An acetal block on a soap cutter is clamped by one M6 screw through a lengthwise slot, and the screw needs something to press on. Design that piece.

The block's top is 36 mm wide and 85 mm long, with the 7 mm slot on its centre line. Measured from the block's front end, the slot is open from 9 to 59 mm, and the screw may stand anywhere from 23 to 56 mm. Under the screw's head is a lock washer of 9.9 mm outside diameter. Tightened to 5 N m, the screw pulls with about 4.2 kN.

Soap bears on the block's rear end, at 85 mm, so nothing may stick out past it in any setting. It's a wet, alkaline place.

Beside a 7 mm slot, the lock washer alone would touch only about 14 mm² of plastic. 4.2 kN on that is 300 MPa, which crushes acetal. A 30 x 47 mm plate offers (30 - 7) x 47 = 1,080 mm², or about 4 MPa if it spreads the load evenly.

I cut it by laser from 2 mm stainless 304, which stands the wet without a coating, and tumble it. The corners have a 3 mm radius.

A plate this long would overhang the soap face at some settings, so it has two 7 mm holes, 22 mm apart. In the first hole it reaches 34.5 mm behind the screw, which suits screw positions up to 50 mm. Beyond that the screw goes in the other hole, and the plate reaches only 12.5 mm back.

The model, in CadQuery:

```python
"""Clamp plate."""

import cadquery as cq

CLAMP_W, CLAMP_L, CLAMP_T, CLAMP_R = 30, 47, 2, 3
CLAMP_HOLE, CLAMP_HOLE_PITCH = 7, 22  # when the screw stands over 50 from the block's front end it goes in the other hole, so that the plate doesn't stick out past the soap face
CLAMP_HOLES = [(0, side * CLAMP_HOLE_PITCH / 2) for side in (-1, 1)]

plate = (
    cq.Workplane("XY")
    .rect(CLAMP_W, CLAMP_L)
    .extrude(CLAMP_T)
    .edges("|Z")
    .fillet(CLAMP_R)
    .faces(">Z")
    .workplane(origin=(0, 0, CLAMP_T))
    .pushPoints(CLAMP_HOLES)
    .hole(CLAMP_HOLE)
)

result = plate
```
